Grippers bolt to this end piece of a 3 kg robot arm. Depths run from the tool face into the arm, angles anticlockwise as seen from the arm.

- Tool face: ISO 9409-1-50-4-M6, its dowel hole at 90°.
- Arm side: a Ø80 sleeve ends at depth 32.5. It has a Ø56 pilot, 2 long, eight M3 threads on a 67 circle from 22.5°, and a 3 mm dowel at 0° on that circle, 3 proud.
- Inside: a Ø54 circuit board, its underside at depth 28.5, on three M2.5 screws on a 47 circle from 0°. Plugs hang 3.3 below it, within 18 of the axis.
- Side fittings: a push button at 180° (M12 × 1, head Ø14, 16 long behind its seat) and a socket at 90° (M16 × 1.5, head Ø18, 13 long).
- Peak torque about the axis: 28 N·m.
- Splashes; 1,500 a year.

Everything here is round except the two side fittings, so I turn it from 6061-T6 bar, mill the holes and seats, and anodise it.

The body is Ø80 up to the standard Ø63 spigot. A Ø56 room takes the sleeve's pilot and the board. Below it a ledge at depth 26.5 carries the board on 2 mm spacers, and a Ø38 well leaves room for plugs and wires. The well stops 3 mm short of the tool recess.

Both fittings sit at depth 17.5. The socket's Ø16 bore then clears the drilled end of the tool dowel hole by 2.5 mm and the board's ledge by 1 mm.

The eight screws enter from the tool side in Ø6.5 wells. These nick the spigot's edge by 1.25 mm, which leaves most of its rim to centre the tool. If the dowel alone took the peak torque, it would see 28 / 0.0335 = 836 N, or 118 MPa in shear.

Left dry, the joint with the sleeve would let splashes creep in by its seam and the eight screw holes and reach the board. So its face takes an unbroken bead of flange sealant on the 3.5 mm of land between the room and the screw holes, which closes both ways. I choose a neutral-cure silicone, because the kind that gives off acetic acid can corrode the board. Whenever the joint is opened, both faces are cleaned and a new bead is laid.

The part in CadQuery (millimetres):

```python
"""Tool flange. z points into the arm and the tool face lies at z = -46, so a depth from that face is z + 46."""

import math
import cadquery as cq

TOOL_LENGTH = 100                                        # from the arm's fifth axis to the tool face
EDGE, LEAD_IN = 0.3, 0.5                                 # chamfers
DOWEL_D = 3
DOWEL_SEAT = 4
DOWEL_FIT = 0.03
SLEEVE_LENGTH, TOOL_SPIGOT_D, TOOL_SPIGOT = 13.5, 63, 6
TOOL_RECESS_D, TOOL_CIRCLE, TOOL_THREAD, TOOL_DOWEL = 31.5, 25, 12.5, 6
TOOL_SCREW_COUNT, TOOL_SCREW_CIRCLE, TOOL_SCREW_SEAT, TOOL_SCREW_WELL = 8, 33.5, -36.5, 6.5
BUTTON_Z, BUTTON_ANGLE, SOCKET_ANGLE, PANEL_SEAT = -28.5, 180, 90, 38
TOOL_ROOM, TOOL_LEDGE, TOOL_WELL, TOOL_FLOOR = 28, -19.5, 19, -37
TOOL_BOARD_CIRCLE = 23.5
TOOL_BOARD_ANGLE = 0
CLEAR = {3: 3.4}                                         # clearance holes
PITCH = {2.5: 0.45, 6: 1}
BOARD_THREAD = 5.5

SMALL_R = 40                                             # housing
SMALL_OUT = 54                                           # seam to the port's axis
TOOL_FACE = SMALL_OUT - TOOL_LENGTH

# A button or socket that is screwed into a spot face from outside: thread, head
BUTTON = (12, 14)
TOOL_SOCKET = (16, 18)                                   # M12 female to IEC 61076-2-101, with the M16 x 1.5 panel thread


def outline(points):
    """A profile's corners; a third number breaks that corner by so much."""
    corners = []
    for before, (r, z, *size), after in zip(points[-1:] + points[:-1], points, points[1:] + points[:1]):
        for other in (before, after) if size else ():
            share = size[0] / math.dist((r, z), other[:2])
            corners.append((r + (other[0] - r) * share, z + (other[1] - z) * share))
        if not size:
            corners.append((r, z))
    return corners


def polar(radius, angle):
    return radius * math.cos(math.radians(angle)), radius * math.sin(math.radians(angle))


def circle(radius, count, start=0):
    return [polar(radius, start + k * 360 / count) for k in range(count)]


TOOL_BOARD_SCREWS = circle(TOOL_BOARD_CIRCLE, 3, TOOL_BOARD_ANGLE)
TOOL_SCREWS = circle(TOOL_SCREW_CIRCLE, TOOL_SCREW_COUNT, 180 / TOOL_SCREW_COUNT)
SLEEVE_DOWEL = [(TOOL_SCREW_CIRCLE, 0)]                  # the flange goes back on the sleeve one way only
FITTINGS = {"button": (BUTTON, BUTTON_ANGLE), "socket": (TOOL_SOCKET, SOCKET_ANGLE)}
TOOL_THREADS = circle(TOOL_CIRCLE, 4, 45)
TOOL_DOWEL_SPOT = [polar(TOOL_CIRCLE, SOCKET_ANGLE)]
TOOL_SHOULDER = TOOL_FACE + TOOL_SPIGOT
# The face toward the sleeve takes an unbroken bead of flange sealant between the room and the screw holes
TOOL_PROFILE = [(0, TOOL_SHOULDER), (TOOL_RECESS_D / 2, TOOL_SHOULDER), (TOOL_RECESS_D / 2, TOOL_FACE, LEAD_IN), (TOOL_SPIGOT_D / 2, TOOL_FACE, LEAD_IN),
                (TOOL_SPIGOT_D / 2, TOOL_SHOULDER), (SMALL_R, TOOL_SHOULDER, LEAD_IN), (SMALL_R, -SLEEVE_LENGTH, 0.2), (TOOL_ROOM, -SLEEVE_LENGTH, EDGE),
                (TOOL_ROOM, TOOL_LEDGE), (TOOL_WELL, TOOL_LEDGE, LEAD_IN), (TOOL_WELL, TOOL_FLOOR), (0, TOOL_FLOOR)]


def panel_plane(angle, offset=0):
    """The seat of the button or the tool socket."""
    return cq.Plane((*polar(PANEL_SEAT + offset, angle), BUTTON_Z), xDir=(0, 0, 1), normal=(*polar(1, angle), 0))


def from_below(spots):
    """The spots as seen on a plane that looks down."""
    return [(x, -y) for x, y in spots]


part = (
    cq.Workplane("XZ")
    .polyline(outline(TOOL_PROFILE)).close()
    .revolve(360, (0, 0, 0), (0, 1, 0))
)

# Tool face: threads, dowel and the screws to the sleeve
part = (
    part.copyWorkplane(cq.Workplane(cq.Plane((0, 0, TOOL_FACE), xDir=(1, 0, 0), normal=(0, 0, -1))))
    .pushPoints(from_below(TOOL_THREADS))
    .cboreHole(6 - PITCH[6], 6, TOOL_THREAD, TOOL_THREAD + 2 * PITCH[6])
    .pushPoints(from_below(TOOL_DOWEL_SPOT))
    .cboreHole(TOOL_DOWEL - 0.2, TOOL_DOWEL, TOOL_SPIGOT, TOOL_SPIGOT + 1)
    .pushPoints(from_below(TOOL_SCREWS))
    .cboreHole(CLEAR[3], TOOL_SCREW_WELL, TOOL_SCREW_SEAT - TOOL_FACE)
)

# Blind threads for the board, drilled two pitches deeper
part = (
    part.copyWorkplane(cq.Workplane("XY", origin=(0, 0, TOOL_LEDGE)))
    .pushPoints(TOOL_BOARD_SCREWS)
    .cboreHole(2.5 - PITCH[2.5], 2.5, BOARD_THREAD, BOARD_THREAD + 2 * PITCH[2.5])
)

# Sleeve dowel: reamed, and drilled one deeper
part = (
    part.copyWorkplane(cq.Workplane("XY", origin=(0, 0, -SLEEVE_LENGTH)))
    .pushPoints(SLEEVE_DOWEL)
    .cboreHole(DOWEL_D - 0.2, DOWEL_D + DOWEL_FIT, DOWEL_SEAT, DOWEL_SEAT + 1)
)

for (thread, head), angle in FITTINGS.values():
    part = (
        part.copyWorkplane(cq.Workplane(panel_plane(angle, 3)))
        .pushPoints([(0, 0)])
        .cboreHole(thread, head + 1, 3, 3 + PANEL_SEAT - TOOL_WELL + 3)
    )

result = part
```
